We need 600 a year of the beam that joins the gear case of a van's rigid rear axle to one wheel. Measured outward from the axle's middle, it starts against a flange's face at 100 mm and ends inside a 20 thick brake plate that lies from 527 to 547, where a wheel bearing's spigot comes inward as far as 540; the plate will be bored to suit, and both are joined to the beam for good. In full bump the wheel pushes up with 15.5 kN at 572 while the spring unit pushes down at 420, 92 behind the axle; an arm welded to the beam at 292 runs forward to a ball joint in the van's middle, 835 ahead of the axle, and a drive shaft 25.4 across its corners turns inside. Stones, salt and water strike it.

Bending is 15.5 kN × 152 mm = 2.36 kN m at the spring unit, and grows from there inward. Taken about the ball joint, the spring unit pushes with 15.5 kN × 835 / 927 = 14.0 kN, and the joint holds down the other 1.5 kN in the van's middle. Inward of the arm, bending is therefore 15.5 kN × 572 mm − 14.0 kN × 420 mm = 3.0 kN m. Between spring unit and arm it is at most 2.55 kN m, with 14.0 kN × 92 mm = 1.3 kN m of twist. A round tube suits a load that braking turns from upright to level, and leaves the drive shaft its room.

In S355, a 60 x 5 tube has a section modulus of 11.0 cm³, which gives 273 MPa inward of the arm; outside it, bending and twist together come to 254 MPa. A 50 x 5 tube would reach 414 MPa, past the yield strength of 355. The 50 mm bore clears the shaft by 12 mm all round.

The length is 433.5. The tube butts on the flange and stands 6.5 mm deep in the brake plate, so it can be welded there outside and inside. Its end stops 6.5 mm short of the bearing's spigot, which leaves room for the inner weld. Both ends are sawn square. Seats that must line up are machined in the neighbours after welding, so the tube itself needs no close tolerance.

The model, in build123d:

```python
"""Axle tube, along z from its flange end, which lies 100 mm out from the axle's middle."""

from build123d import *

KNUCKLE_X = 547
CASE_FACE = 90
AXLE_FLANGE_T = 10
AXLE_TUBE = (60, 5)
BRAKE_PLATE_T = 20
BRAKE_PLATE_SOCKET = 6.5


def extent(span):
    return span[1] - span[0]


def outline(points, plane=Plane.XY, radius=0):
    """A polygon on a plane. A point's third number, or else radius, rounds its corner."""
    if sum(a[0] * b[1] - b[0] * a[1] for a, b in zip(points, points[1:] + points[:1])) < 0:
        points = points[::-1]
    with BuildSketch(plane) as sketch:
        Polygon(*[p[:2] for p in points], align=None)
        for p in points:
            if r := p[2] if len(p) > 2 else radius:
                fillet(sketch.vertices().sort_by_distance((p[0], p[1], 0))[0], r)
    return sketch.sketch


def half_section(points):
    """A profile of radius and height, to be revolved about z."""
    return outline(points, Plane.XZ)


def turned(profile):
    with BuildPart() as piece:
        revolve(half_section(profile), Axis.Z)
    return piece.part


def ring(bore, outside, length, chamfer=0.0):
    r, big = bore / 2, outside / 2
    if not chamfer:
        return turned([(r, 0), (big, 0), (big, length), (r, length)])
    return turned([(r, 0), (big - chamfer, 0), (big, chamfer), (big, length - chamfer), (big - chamfer, length), (r, length)])


AXLE_TUBE_X = (CASE_FACE + AXLE_FLANGE_T, KNUCKLE_X - BRAKE_PLATE_T + BRAKE_PLATE_SOCKET)

result = ring(AXLE_TUBE[0] - 2 * AXLE_TUBE[1], AXLE_TUBE[0], extent(AXLE_TUBE_X))
```
